Below the camera port, the front wall of the robot's box is bare. Use that patch for buoyancy. Positions are on the wall, x from the box's middle and z from the wall's lower end:

- The port plate covers x = -18 to 47 and z = 24 to 80. It has 12 mm corner radii and is 10 mm thick.
- A flange runs along z = 0.
- To the left, a guard on a tie ends at x = -19.5.
- To the right, another panel begins at x = 48.

The piece must not stand further forward than the port plate. It works at 20 m, 0.2 MPa, and carries nothing but its own lift of about 0.1 N. Ten a year, and it should cost next to nothing to make.

With almost no load, the material only has to stay light under 0.2 MPa. Rigid closed-cell polyurethane foam of about 100 kg/m³ does that, as it crushes only near 0.8 MPa; common insulating board of 30 to 40 kg/m³ would give way at 0.2 to 0.3 MPa. A flat shape can be routed from sheet with no tooling. It must not be laser-cut, since this foam chars and gives off hydrogen cyanide.

I take 8 mm sheet, which stays 2 mm behind the port plate's face. The piece is 63 mm wide, from x = -17 to 46, so it clears the tie's guard and the next panel. Its lower edge is 0.5 mm above the flange.

The upper edge follows the port plate at 0.5 to 0.7 mm, including the plate's rounded lower corners. The panel therefore rises at both ends, from 23.5 mm to nearly 30 mm. In all it displaces about 12 cm³. Glue on the flat back holds it, since screws would need holes in a pressure wall.

The part in CadQuery (millimetres):

```python
"""Port panel."""

import cadquery as cq

FRAME_H = 83
PORT_X = 9
PORT_Z = 52
PORT_SPAN = (-27, 38)
PORT_H = 56
PORT_CORNER = 12
PANEL_T, PANEL_H, PANEL_SPAN = 8, 82, (-18, 76)


def panel(x0, x1):
    """Rigid closed-cell polyurethane foam, drawn in the plane of the frame's front wall."""
    port = (
        cq.Workplane("XY")
        .center(PORT_X + sum(PORT_SPAN) / 2, PORT_Z + 5)
        .rect(PORT_SPAN[1] - PORT_SPAN[0] + 1, PORT_H + 11)
        .extrude(PANEL_T)
        .edges("|Z")
        .fillet(PORT_CORNER)
    )
    return (
        cq.Workplane("XY")
        .center((x0 + x1) / 2, FRAME_H / 2)
        .rect(x1 - x0, PANEL_H)
        .extrude(PANEL_T)
        .edges("|Z")
        .fillet(1)
        .cut(port)
    )


def make_port_panel():
    return panel(PANEL_SPAN[0] + 1, PORT_X + PORT_SPAN[1] - 1)


result = make_port_panel()
```
